We need the left half of a drone's battery hatch, 150 a year, flush with the fuselage round it. Zero is the lower front corner of the opening. From there the lower edge runs 446 mm aft, rising 5°, and the front edge leans 22° forward as it goes up; the lower corners have radii of 10.5 mm in front and 40 mm behind. The fuselage is about 160 mm wide at the front and 235 at the rear, and its roof falls 3° to each side from the centre line, where the two halves are bonded together. Plywood arches back the shell at 101, 281 and 406 mm. A latch keeper sits 361 mm aft and 12 mm above the opening's edge, on two 2.2 mm screws 5.6 mm apart, which bite in a 6 mm plywood pad bonded behind the shell. In cruise the air lifts this half with about 15 N.

The surface must match the fuselage exactly, and the load is small. I form ABS sheet into a hollow tool that has the fuselage's own surface, then rout the outline. The sheet starts at 2.5 mm: the tool stretches it from about 232 mm across to 380 mm, which leaves a wall of about 1.5 mm. A hatch made to that surface lies flush without hand fitting, and formed sheet keeps the tool cheap for 150 a year.

Splitting the hatch at the centre line lets each half come off the tool sideways; the roof's 3° fall is the draft for that. Each half stops 0.075 mm short of the centre line, which leaves the bond between them.

The routed edge runs 1 mm inside the opening below and behind, and 1.2 to 1.3 mm inside it along the front. The corner radii are the same as the opening's, which widens the gap there to 1.5 mm at most, so the hatch lifts out freely. Two 2.5 mm holes take the keeper's screws. The wall stays plain, with no formed ribs, because the arches behind it give the stiffness.

The part in FreeCAD (millimetres):

```python
"""Hatch left."""

import FreeCAD as App
import Part
from FreeCAD import Vector
from math import atan2, cos, hypot, pi, radians, sin, sqrt, tan

HALF_SEAM = 0.075
POD_WALL = 1.5
CROWN = tan(radians(3))  # draft on top and belly of the side-pulled halves
SMALL_CLEAR = 2.5
NOSE_Y, NOSE_Z, NOSE_SEAM, POD_END, POD_END_R, NECK_Z = -615, 302, -603, 485, 22, 410
POD = [(NOSE_Y, 0, NOSE_Z, NOSE_Z, NOSE_Z, 2, 2, 0), (NOSE_SEAM, 32, 270, 334, NOSE_Z, 2, 2, 0), (-535, 79, 227, 380, 302, 2.2, 2.2, 0),
       (-450, 102, 211, 413, 303, 2.3, 2.4, 0), (-350, 114, 204, 430, 306, 2.4, 2.6, 0), (-250, 118, 202, 434, 309, 2.4, 2.7, 0),
       (-150, 118, 202, 431, 311, 2.35, 2.9, 2), (-80, 117, 202, 431, 312, 2.3, 3.6, 9), (-35, 116, 202, 436, 312, 2.3, 5.5, 22),
       (0, 115, 202, 447, 312, 2.3, 9, 28), (30, 114, 202, 460, 312, 2.3, 12, 27), (62, 114, 202, 468, 312, 2.3, 13, 27),
       (110, 113, 202, 471, 312, 2.3, 13, 26), (280, 108, 202, 441, 312, 2.5, 9, 22), (360, 98, 226, 432, 328, 2.7, 6, 15),
       (430, 85, 272, 432, 352, 3, 3.8, 6), (POD_END + 5, 75, 300, 432, 368, 3.2, 3.2, 0)]
HATCH_FRONT, HATCH_REAR, HATCH_Z, HATCH_RISE, HATCH_LEAN = -531, -85, 333, 5, 22  # lower front corner at (HATCH_FRONT, HATCH_Z)
HATCH_CORNERS, HATCH_GAP, HATCH_LATCH_Y = (10.5, 40), 1, -170


def spread(a, b, count):
    return [a + (b - a) * k / (count - 1) for k in range(count)]


def curve(points):
    spline = Part.BSplineCurve()
    spline.interpolate(Points=points, Parameters=[float(k) for k in range(len(points))])
    return spline.toShape()


def between(points, value, key=0):
    """The other coordinate of a polyline where coordinate key first has this value."""
    for a, b in zip(points, points[1:]):
        if min(a[key], b[key]) <= value <= max(a[key], b[key]) and a[key] != b[key]:
            return a[1 - key] + (b[1 - key] - a[1 - key]) * (value - a[key]) / (b[key] - a[key])
    raise ValueError(f"{value} lies outside the curve")


def faired(rows, at, scale=lambda v: v):
    """The row at a station, on curves that pass through the given rows and never overshoot them."""
    keys = [scale(r[0]) for r in rows]
    k = min(max(sum(key <= scale(at) for key in keys) - 1, 0), len(rows) - 2)
    h = keys[k + 1] - keys[k]
    t = (scale(at) - keys[k]) / h

    def slope(i, c):
        p, q = ((rows[j + 1][c] - rows[j][c]) / (keys[j + 1] - keys[j]) for j in (max(i - 1, 0), min(i, len(rows) - 2)))
        return 2 * p * q / (p + q) if p * q > 0 else 0

    return [(1 + 2 * t) * (1 - t) ** 2 * rows[k][c] + t * (1 - t) ** 2 * h * slope(k, c)
            + t * t * (3 - 2 * t) * rows[k + 1][c] + t * t * (t - 1) * h * slope(k + 1, c) for c in range(1, len(rows[0]))]


def pod_row(y):
    a, belly, top, *rest = faired(POD, y, lambda v: sqrt(v - NOSE_Y))
    edge = POD_END_R - sqrt(POD_END_R ** 2 - max(y - (POD_END - 17), 0) ** 2)
    return (a - edge, belly + edge, top - edge, *rest)


def hull(y):
    """The outside of a pod half, finely, from the belly to the top: (x, z)."""
    a, belly, top, mid, n_low, n_top, lean = pod_row(y)
    points = []
    for k in range(-80, 81):
        turn = abs(k) * pi / 160
        high, n = (top - mid, n_top) if k > 0 else (belly - mid, n_low)
        reach = (cos(turn) ** n + sin(turn) ** n) ** (-1 / n)
        rise = reach * sin(turn)
        neck = min(max(rise * high / (NECK_Z - mid), 0), 1)
        x = (a - lean * neck * neck * (3 - 2 * neck)) * reach * cos(turn)
        points.append((x, mid + rise * (high - CROWN * x * abs(rise) * (1 if k > 0 else -1))))
    return points


def contour(y, inset=0.0, count=0):
    """That half section, inset square to the surface. count: so many points, closer in the corners."""
    here, fore, aft = (hull(y + d) for d in (0, -0.25, 0.25))
    width = pod_row(y)[0]
    points, run, last = [], [], None
    for k, (x, z) in enumerate(here):
        (x0, z0), (x1, z1) = here[max(k - 1, 0)], here[min(k + 1, len(here) - 1)]
        way = atan2(z1 - z0, x1 - x0)
        nx, nz = sin(way), -cos(way)
        slope = 2 * ((aft[k][0] - fore[k][0]) * nx + (aft[k][1] - fore[k][1]) * nz)
        depth = inset * hypot(1, slope)
        points.append((x - depth * nx + HALF_SEAM if 0 < k < len(here) - 1 else HALF_SEAM, z - depth * nz))
        run.append(run[-1] + hypot(x - here[k - 1][0], z - here[k - 1][1]) + 0.25 * width * abs(way - last) if k else 0)
        last = way
    if not count:
        return points
    return [tuple(between([(s, p[c]) for s, p in zip(run, points)], min(at, run[-1])) for c in (0, 1)) for at in spread(0, run[-1], count)]


def half_shell(stations, count, wall):
    """The left half of the pod, open at both ends, between the outside and the inset wall."""
    sections = []
    for y in stations:
        outer, inner = ([Vector(x, y, z) for x, z in contour(y, inset, count)] for inset in (0, wall))
        sections.append(Part.Wire([curve(outer), Part.makeLine(outer[-1], inner[-1]),
                                   curve(inner[::-1]), Part.makeLine(inner[0], outer[0])]))
    return Part.makeLoft(sections, True, False, False, 8)


def graded(start, end, *steps):
    """Stations whose spacing changes gently through the given (y, step) pairs."""
    out = [start]
    while out[-1] < end:
        out.append(out[-1] + between(steps, max(min(out[-1], steps[-1][0]), steps[0][0])))
    over = (end - start) / (out[-1] - start)
    return [start + (y - start) * over for y in out]


POD_STATIONS = graded(NOSE_SEAM - 3, POD_END + 3, (-607, 4), (-480, 42), (-220, 48), (-60, 20), (60, 20), (200, 42), (380, 30), (470, 5), (490, 2.5))

HATCH_AT = App.Placement(Vector(0, HATCH_FRONT, HATCH_Z), App.Rotation(Vector(1, 0, 0), HATCH_RISE))


def hatch_level(y):
    return HATCH_Z + (y - HATCH_FRONT) * tan(radians(HATCH_RISE))


def hatch_window(inset, x, depth):
    """The hatch seen from the side, as a block from x to x + depth."""
    front, rear, tall = HATCH_FRONT + inset, HATCH_REAR - inset, 150
    a, b = (front, hatch_level(front) + inset), (rear, hatch_level(rear) + inset)
    corners = [a, b, (rear, HATCH_Z + tall), (front - tall * tan(radians(HATCH_LEAN)), HATCH_Z + tall)]
    points = [Vector(x, y, z) for y, z in corners]
    block = Part.Face(Part.makePolygon(points + points[:1])).extrude(Vector(depth, 0, 0))
    for (y, z), radius in zip((a, b), HATCH_CORNERS):
        middle = Vector(x + depth / 2, y, z)
        edge = min(block.Edges, key=lambda e: (e.CenterOfMass - middle).Length)
        block = block.makeFillet(radius, [edge])
    return block


def on_pod(y, z):
    """Where the pod's left side is touched there: the point, the direction along the pod and the outward normal."""
    at, up, aft = (Vector(between(contour(v), w, 1), v, w) for v, w in ((y, z), (y, z + 2), (y + 2, z)))
    normal = (aft - at).cross(up - at).normalize()
    return at, normal.cross(up - at).normalize(), normal


LATCH_SCREWS = (-2.8, 2.8)
HATCH_LATCH = on_pod(HATCH_LATCH_Y, hatch_level(HATCH_LATCH_Y) + 12)  # keeper


def drills(reach=5):
    at, along, normal = HATCH_LATCH
    return [Part.makeCylinder(SMALL_CLEAR / 2, 2 * reach, at + along * y - normal * reach, normal) for y in LATCH_SCREWS]


def make_hatch_left():
    """Cut from a moulding off the tool of the pod, which is the fuselage.

    Origin on the centre line, abreast of the opening's lower front corner; x to the left, y aft along the opening's lower edge, so the part lies turned 5 degrees down toward its rear.
    """
    moulding = half_shell(POD_STATIONS, 27, POD_WALL)
    moulding = moulding.common(hatch_window(HATCH_GAP, -5, 140))
    for drill in drills():
        moulding = moulding.cut(drill)
    return moulding.transformed(HATCH_AT.inverse().toMatrix())


result = make_hatch_left()
Part.show(result)
```
